Inside a 25 kV elbow, air round the copper joint must see no field. This part encloses the joint and stands at line voltage, with at least 8 mm of insulation outside it. From the crossing of probe axis X and cable axis Z, the earthed skin's bore is about 61 mm across along X, closes at x = 26.5, and is about 50 mm along Z; a test electrode faces it at x = 24.5, z = −65. The lug's head is 17.5 mm round, with flats at x = ±5.75 from z = −10 up, and tops out at z = 10, and its 16.5 mm barrel runs from z = −28 to −74, with 24.9 to 29.0 mm cable below. A 12.7 mm probe leaves along −X; its 9.5 mm stud screws through the head and ends at x = 7.75. The bushing's socket narrows from 46 mm at x = −124 to 32 at −28, with a latch ring of 27.5 mm bore, 5.5 wide, at x = −34. Leave 60 mm of insulated surface to x = −124 and 70 mm to the earthed cone's end at z = −166. We need 50,000 yearly.

It has to conduct, grip and flex, so it is conductive EPDM, injected round two mandrels that cross.

The arm is 43 mm across and the leg 33, which leaves about 8.9 and 8.4 mm to the skin and 8.0 mm to the test electrode. The back stops at x = 18, 8.5 mm short of the skin. The outside ends are rounded, 16 mm at the back, 4 at the leg's end and 2.5 at the front, because a sharp live edge would concentrate the field.

The front ends at x = −57, which gives 67 mm of insulated socket. The leg ends at z = −92, 74 mm from the earthed cone, and overlaps the cable's insulation by 18 mm.

The pocket is 1 mm smaller than the lug's head, so rubber presses on copper and picks up its voltage. Below it the bore widens to clear the crimp. The latch ring is a half round, shallow enough to strip off its mandrel.

The model, in build123d:

```python
"""Insert."""

from functools import cache
from build123d import *

WALL = 3
BLEND_R = 4
TIP_Z = -195
CABLE_R = 11.5  # cable insulation of 24.9 to 29.0 stretches it 8 to 26%
FLARE_R, FLARE_L = 14.75, 6  # wider than the largest cable's insulation
MOUTH_X = -138
CUFF_BORE_R = 32.5
CUFF_DEPTH = 14
SOCKET_R = 23
FLOOR_R, SOCKET_DEPTH = 16, 96
LOCK_R, LOCK_W, LOCK_FROM_FLOOR = 13.75, 5.5, 6  # a full half round, square to the wall at its root
SHOULDER_X = MOUTH_X + CUFF_DEPTH
FLOOR_X = SHOULDER_X + SOCKET_DEPTH
INSERT_X, INSERT_Z, INSERT_ARM_R, INSERT_LEG_R, INSERT_BACK = -57, -92, 21.5, 16.5, 18
GRIP, PLAY = 0.5, 0.5  # a side, where rubber grips or clears
LUG_D = 17.462
LUG_TOP = 10
BARREL_Z = -74
BARREL_DEPTH = 46
CRIMP_Z = BARREL_Z + BARREL_DEPTH
PROBE_R = 6.35  # IEEE 386 half-inch probe
THREAD_D = 9.525
POINT, BREAK = 2, 0.5


def half_section(corners):
    """A face on the XZ plane through corners (x, z) or (x, z, fillet)."""
    with BuildSketch(Plane.XZ) as half:
        with BuildLine():
            Polyline([c[:2] for c in corners], close=True)
        make_face()
        for x, z, radius in (c for c in corners if len(c) == 3):
            fillet(half.vertices().sort_by_distance((x, z, 0))[0], radius)
    return half.sketch


def turned(axis, *corners):
    with BuildPart() as body:
        revolve(half_section(corners).faces(), axis)
    return body.part


def blended(first, second, radius):
    """Two bodies with a fillet where they meet."""
    with BuildPart() as both:
        add(first)
        add(second)
        fillet(both.edges(Select.NEW), radius)
    return both.part


def socket_mandrel():
    """Cuff, taper, locking ring, the probe's throat, and room for its point behind the lug."""
    point_r, point_x = THREAD_D / 2 + PLAY, LUG_D / 2 + POINT
    with BuildPart() as mandrel:
        add(turned(Axis.X, (MOUTH_X, 0), (MOUTH_X, CUFF_BORE_R + BREAK), (MOUTH_X + 1, CUFF_BORE_R),
                   (SHOULDER_X, CUFF_BORE_R, 2), (SHOULDER_X, SOCKET_R, 2), (FLOOR_X, FLOOR_R, 1),
                   (FLOOR_X, PROBE_R + 2 * PLAY, 1), (0, PROBE_R + PLAY), (0, point_r), (point_x, point_r, 1), (point_x, 0)))
        with Locations(Plane.YZ.offset(FLOOR_X - LOCK_FROM_FLOOR)):
            Torus(LOCK_R + LOCK_W / 2, LOCK_W / 2, mode=Mode.SUBTRACT)
    return mandrel.part


def cable_mandrel():
    """Cable bore, room for the crimp, and the pocket that grips the lug's head."""
    pocket = LUG_D / 2 - GRIP
    return turned(Axis.Z, (0, TIP_Z), (FLARE_R, TIP_Z), (CABLE_R, TIP_Z + FLARE_L, BLEND_R), (CABLE_R, BARREL_Z),
                  (LUG_D / 2 + 2 * PLAY, CRIMP_Z), (pocket, CRIMP_Z + WALL), (pocket, LUG_TOP), (0, LUG_TOP))


@cache
def insert_skin():
    arm = turned(Axis.X, (INSERT_X, 0), (INSERT_X, INSERT_ARM_R, 2.5), (FLOOR_X, INSERT_ARM_R),
                 (INSERT_BACK, INSERT_BACK, 16), (INSERT_BACK, 0))
    leg = turned(Axis.Z, (0, 0), (INSERT_LEG_R, 0), (INSERT_LEG_R, INSERT_Z, BLEND_R), (0, INSERT_Z))
    return blended(arm, leg, BLEND_R)


with BuildPart() as insert:
    add(insert_skin())
    add([socket_mandrel(), cable_mandrel()], mode=Mode.SUBTRACT)

result = insert.part
```
